We need the lid of a hand-sized battery device. The owner pries it off with a fingernail on the -x side to change the cell, perhaps once a year, and it must stay shut when the parcel drops 1 m.

Datum: plan centre, seam with the housing z 0; mm.

- Housing rim: 43 x 37, R6.5 outside; 40.2 x 34.2, R5.1 inside. A fingernail notch, 9.5 long and 0.6 deep, in the middle of the -x side.
- Ledges on the inner short walls: 0.4 proud, 3.4 wide, undersides at z -4.2 sloping 40 degrees to the lift; at y +-4.9 on +x and +-9.7 on -x.
- Slot wall for a moving arm: reaches z 0 within x +-3.35, from the front (-y) to y -5.1.
- Cell, 11 g: 15.6 diameter along y, axis x -11.7, z -10.2.
- Cell contacts: tops at z 0, at x -11.7, y +-15.5. Both must be kept down.
- Inner deck: top at z -1.3, from x -3.6 to the +x wall; cut out at the two ledges there, 4.8 wide and back to x 17.8.

Nothing above z 7. 500,000 a year.

Handling and a visible face suit injection moulded ABS. The cover stands 3 mm above the seam with a 1.4 mm top, a slight crown and a rolled edge.

A lip 1 mm thick and 0.9 mm deep centres it with 0.1 mm of play and ends 0.4 mm above the deck. It is broken at the slot wall and at the tabs.

Four tabs, 1.15 mm thick, hold it. Their barbs reach 0.35 mm under the ledges, and the matching 40 degree faces let go when the cover is pried. Over about 4.75 mm of free length the strain is 1.5 x 1.15 x 0.35/4.75^2 = 2.7%. That is high for ABS, though the walls also give. The tips are chamfered to find their way in.

Two ribs follow the cell with 0.2 mm of clearance, and two short ones stand 0.2 mm above the contacts, so a drop can't lift either.

CAD program (build123d, mm):

```python
"""Cover, as it sits on the housing. The seam, z 0 in the brief, lies at z 21 here."""

import math
from build123d import *

LENGTH, WIDTH, HEIGHT, CORNER_R = 43, 37, 24, 6.5
TAPE_T = 1
SEAM_Z = 21
DRAFT = 0.5
LEAN = math.tan(math.radians(DRAFT))
COVER_EDGE_R = 1.8
CROWN_R = 450
COVER_DRAFT = 2
SLOT_W = 4.5
WALL = 1.4
FLOOR_T = 1.2
LINER_T = 1.1
RIB_T = 1
FLOOR_Z = TAPE_T + FLOOR_T
SLOT_BACK_Y = -6.2  # back of the arm's slot in the housing
LEAD_IN, MARGIN = 0.3, 0.2  # by which the tabs' tips are set back from their outer faces; by which features overlap or stand clear
LIP_T = 1
LIP_H = 0.9
LIP_PLAY = 0.1
TAB_Y = {1: 4.9, -1: 9.7}  # two tabs on each short side hold the cover
TAB_W, TAB_T, TAB_PLAY, TAB_RAMP, TAB_CHAMFER = 3.4, 1.15, 0.05, 0.9, 0.5
CATCH_Z = 16.8
LEDGE = 0.4
CATCH_ANGLE = 40  # of the holding faces to the lift: they take up the mouldings' tolerance, and let go when the cover is pried
CATCH_SLOPE = 1 / math.tan(math.radians(CATCH_ANGLE))
BARB_Z = CATCH_Z - TAB_PLAY - (LEDGE - TAB_PLAY) * CATCH_SLOPE
TAB_TIP_Z = BARB_Z - MARGIN - TAB_RAMP
CELL_D = 15.6
CELL_L = 27
CELL_X, CELL_Z, CELL_PLAY = -11.7, 10.8, 0.2
CRADLE_Y = 6
CRADLE_T = 1.1
STRIP_T = 0.4
CONTACT_H = 18.8
CONTACT_STAND = 1.8
CONTACT_Y = CELL_L / 2 + CONTACT_STAND + STRIP_T  # the contact's back
DECK_PLAY = 0.15


def facing_down(z):
    return Plane((0, 0, z), x_dir=(-1, 0, 0), z_dir=(0, 0, -1))


def room_outline(z, inset=0.0):
    """The inside of the housing's wall at height z."""
    side = WALL + (SEAM_Z - z) * LEAN + inset
    return dict(width=LENGTH - 2 * side, height=WIDTH - 2 * side, radius=CORNER_R - side)


def slot_outline(grow=0.0):
    """The arm's slot in plan, open toward the front."""
    with BuildSketch() as outline:
        with Locations((0, SLOT_BACK_Y + grow)):
            Rectangle(SLOT_W + 2 * grow, WIDTH / 2, align=(Align.CENTER, Align.MAX))
    return outline.sketch


def wall_x(z):
    return room_outline(z)["width"] / 2


def tab_places(inset=0.0):
    """The four tabs in plan, so far in from the wall."""
    return [(side * (wall_x(CATCH_Z) - inset), way * y) for side, y in TAB_Y.items() for way in (-1, 1)]


def at_tabs(section, length):
    """A section, given as distances in from the wall and heights, drawn along y at all four tabs."""
    with BuildPart() as four:
        for x, y in tab_places():
            side = round(math.copysign(1, x))
            with BuildSketch(Plane.XZ.offset(-y)):
                Polygon(*[(x - side * inset, z) for inset, z in section][::side], align=None)
            extrude(amount=length / 2, both=True)
    return four.part


def cell_envelope(play=0.0):
    with BuildPart() as envelope:
        with BuildSketch(Plane.XZ):
            with Locations((CELL_X, CELL_Z)):
                Circle(CELL_D / 2 + play)
        extrude(amount=CELL_L / 2, both=True)
    return envelope.part


def crowned(width, height, radius, top, edge_r):
    """A drafted pad on the seam, capped by the cover's crown, with a rolled edge."""
    with BuildPart() as pad:
        with BuildSketch(Plane.XY.offset(SEAM_Z)):
            RectangleRounded(width, height, radius)
        extrude(amount=HEIGHT - SEAM_Z + 1, taper=COVER_DRAFT)
        with Locations((0, 0, top - CROWN_R)):
            Sphere(CROWN_R, rotation=(90, 0, 0), mode=Mode.INTERSECT)
        fillet(pad.faces().filter_by(GeomType.SPHERE)[0].edges(), edge_r)
    return pad.part


lip_outside, lip_inside = room_outline(SEAM_Z - LIP_H, LIP_PLAY), room_outline(SEAM_Z - LIP_H, LIP_PLAY + LIP_T)

# Four tabs with barbs; their tips are chamfered on the outside and on both sides
face, root_z = LEDGE + TAB_PLAY, HEIGHT - WALL - MARGIN
lean = (root_z - TAB_TIP_Z) * LEAN
with BuildPart() as tabs:
    add(at_tabs([(face, root_z), (face + TAB_T, root_z), (face + TAB_T - lean, TAB_TIP_Z), (face + LEAD_IN, TAB_TIP_Z),
                 (TAB_PLAY, BARB_Z - MARGIN), (TAB_PLAY, BARB_Z), (face, BARB_Z + LEDGE * CATCH_SLOPE)], TAB_W + MARGIN))
    edge = [(TAB_W / 2 - lean - TAB_CHAMFER, TAB_TIP_Z), (TAB_W / 2 - lean, TAB_TIP_Z + TAB_RAMP), (TAB_W / 2, root_z)]
    with BuildSketch(Plane.YZ):
        with Locations(*((y, 0) for _, y in tab_places())):
            Polygon(*edge, *[(-y, z) for y, z in reversed(edge)], align=None)
    extrude(amount=LENGTH / 2, both=True, mode=Mode.INTERSECT)

with BuildPart() as cover:
    add(crowned(LENGTH, WIDTH, CORNER_R, HEIGHT, COVER_EDGE_R))
    add(crowned(**lip_inside, top=HEIGHT - WALL, edge_r=WALL / 2 - MARGIN), mode=Mode.SUBTRACT)
    # Lip, broken at the slot and at the tabs
    with BuildSketch(Plane.XY.offset(SEAM_Z)):
        RectangleRounded(**lip_outside)
        RectangleRounded(**lip_inside, mode=Mode.SUBTRACT)
        add(slot_outline(LINER_T + DECK_PLAY), mode=Mode.SUBTRACT)
        with Locations(*tab_places()):
            Rectangle(4 * LIP_T, TAB_W + 2 * LIP_T, mode=Mode.SUBTRACT)
    extrude(amount=-LIP_H)
    add(tabs.part)
    # Ribs that keep the cell and its contacts down
    with BuildPart() as ribs:
        with BuildSketch(facing_down(HEIGHT - WALL + MARGIN)):
            with Locations((-CELL_X, 0)):
                with GridLocations(0, 2 * CRADLE_Y, 1, 2):
                    Rectangle(2 * CELL_D / 3, CRADLE_T)
        extrude(amount=HEIGHT - WALL - CELL_Z - CELL_D / 2 + RIB_T, taper=DRAFT)
        add(cell_envelope(CELL_PLAY), mode=Mode.SUBTRACT)
        with BuildSketch(Plane.XY.offset(FLOOR_Z + CONTACT_H + MARGIN)):
            with Locations((CELL_X, 0)):
                with GridLocations(0, 2 * CONTACT_Y, 1, 2):
                    Rectangle(CRADLE_T, 2 * LIP_T)
        extrude(amount=HEIGHT - WALL - FLOOR_Z - CONTACT_H - MARGIN)

result = cover.part
```
